- Joins a robot hand's hollow block to the wrist that carries it, off to one side.
- Datum: wrist axis, top of the wrist hub z = 0.
- Hub: 74 mm across; six 3.4 mm holes on a 28 mm circle from 0°, over M3 threads that begin at z = −12; two 5 mm dowels, 6 proud, at x = ±22; 12 mm bore for wires.
- Block: underside at z = 14, over x −100 to 25 and y −79 to −18, with a 2 mm cover on its back. It has M5 threads at (−51, −61), (−51, −31) and (11, −61), and a wire hole at (0, −45).
- A 2 mm bundle of wires runs from the hub's bore to that hole.
- A second hand slides past on the left, up to x = −102.
- Load: about 3 kg, with 7 N m of tilt at the wrist.
- The hand must come off and go back without new teaching.
- High vacuum, no trapped air. 150 a year.

A flat plate 14 mm thick fills the height between hub and block. In plan it is a rectangle under the block, joined to a 70 mm disc on the hub. Strength is no concern: 7 N m gives under 6 MPa even across the screw holes. The depth is there for what the plate must hide.

Three M5 heads sink 6 mm into the underside, and the block is screwed on before the foot goes on the wrist. Six M3 heads sink into the top. The wires lie in a groove underneath, 6 mm wide and 5 deep, and rise through a 7 mm hole.

One dowel hole is round and the other is a slot, so the foot returns to the same place even if the dowels' distance strays. Both holes are 7 mm deep and have 2 mm vents to the top.

It is milled from 6061-T6 and anodised.

The model, in CadQuery:

```python
"""Offset foot. z = 0 on the wrist hub; x and y are from the robot's turning axis, so the wrist stands at (65, 195)."""

import math
import cadquery as cq

LINK = 170  # both links of an arm
SHOULDER_X = 65
FOLD = 35  # the upper arms stand this far behind the line of the shoulders
DOWEL = (5, 16)
DOWEL_VENT = 2
FOOT_GROOVE = (6, 5)
WIRE_HOLE = 7
SHAFT_PLAY = 0.02  # a shaft is so much under the bores on it
WRIST_HUB_D, WRIST_HUB_TOP = 74, 714
JOINT_INNER_CIRCLE = 28
HUB_DOWEL_CIRCLE, FOOT_DOWEL_DEPTH = 44, 7
WRIST_Y = 2 * LINK * math.sin(math.radians(FOLD))
BLOCK_X = (-115, 90)
BLOCK_Y = (116, 177)
BLOCK_Z_ENDS = (736, 728)
BLOCK_COVER_T = 2
BLOCK_FOOT_SCREWS, BLOCK_WIRE_Y = [(14, 134), (14, 164), (76, 134)], 150
HUB_SCREW_Z = 722.5
CLEARANCE = {1.6: 1.8, 2: 2.4, 3: 3.4, 4: 4.5, 5: 5.5, 6: 6.6}
COUNTERBORE = {2: 4.2, 3: 5.8, 4: 7.5, 5: 9.5, 6: 11}
SINK = {3: 4.5, 4: 4.4, 5: 6, 6: 6.5}  # the usual depth of a counterbore


def circle(d, count, start=0):
    return [(d / 2 * math.cos(a), d / 2 * math.sin(a)) for a in (math.radians(start + 360 * k / count) for k in range(count))]


def bearing_to(start, end):
    return math.degrees(math.atan2(end[1] - start[1], end[0] - start[0]))


def about(centre, points):
    return [(centre[0] + x, centre[1] + y) for x, y in points]


def drill(spots, d, depth):
    return cq.Workplane("XY").pushPoints(spots).circle(d / 2).extrude(depth)


def over_dowels(spots, depth, vented_to):
    """A hole and a slot from z = 0, which go over a pair of dowels whatever their distance strays. In the vacuum, both are vented."""
    d = DOWEL[0] + SHAFT_PLAY
    slot = cq.Workplane("XY").pushPoints(spots[1:]).slot2D(1 + d, d, bearing_to(*spots)).extrude(depth)
    return drill(spots[:1], d, depth).union(slot).union(drill(spots, DOWEL_VENT, vented_to))


JOINT_SCREWS = circle(JOINT_INNER_CIRCLE, 6)
HUB_DOWELS = circle(HUB_DOWEL_CIRCLE, 2)
RIGHT_WRIST = (SHOULDER_X, WRIST_Y)
RIGHT_HUB_SCREWS = about(RIGHT_WRIST, JOINT_SCREWS)
RIGHT_HUB_DOWELS = about(RIGHT_WRIST, HUB_DOWELS)
BLOCK_WIRE_AT = (SHOULDER_X, BLOCK_WIRE_Y)


def wire_groove(start, end, thick):
    """Under a foot, from the wrist hub's bore to a hole that leads up."""
    wide, deep = FOOT_GROOVE
    groove = (
        cq.Workplane("XY")
        .center((start[0] + end[0]) / 2, (start[1] + end[1]) / 2)
        .slot2D(math.dist(start, end) + wide, wide, bearing_to(start, end))
        .extrude(deep)
    )
    return groove.union(drill([end], WIRE_HOLE, thick))


thick = BLOCK_Z_ENDS[1] - WRIST_HUB_TOP
foot = (
    cq.Workplane("XY", origin=(0, BLOCK_Y[0], 0))
    .box(BLOCK_X[1], BLOCK_Y[1] + BLOCK_COVER_T - BLOCK_Y[0], thick, centered=False)
    .union(drill([RIGHT_WRIST], WRIST_HUB_D - 4, thick))
    .edges("|Z")
    .filter(lambda e: e.Center().y < WRIST_Y - 1)
    .fillet(5)
)
foot = foot.cut(wire_groove(RIGHT_WRIST, BLOCK_WIRE_AT, thick))
foot = (
    foot.faces(">Z")
    .workplane(origin=(0, 0, 0))
    .pushPoints(RIGHT_HUB_SCREWS)
    .cboreHole(CLEARANCE[3], COUNTERBORE[3], BLOCK_Z_ENDS[1] - HUB_SCREW_Z)
)
foot = foot.cut(drill(BLOCK_FOOT_SCREWS, CLEARANCE[5], thick))
foot = foot.cut(drill(BLOCK_FOOT_SCREWS, COUNTERBORE[5], SINK[5]))
foot = foot.cut(over_dowels(RIGHT_HUB_DOWELS, FOOT_DOWEL_DEPTH, thick))

result = foot
```
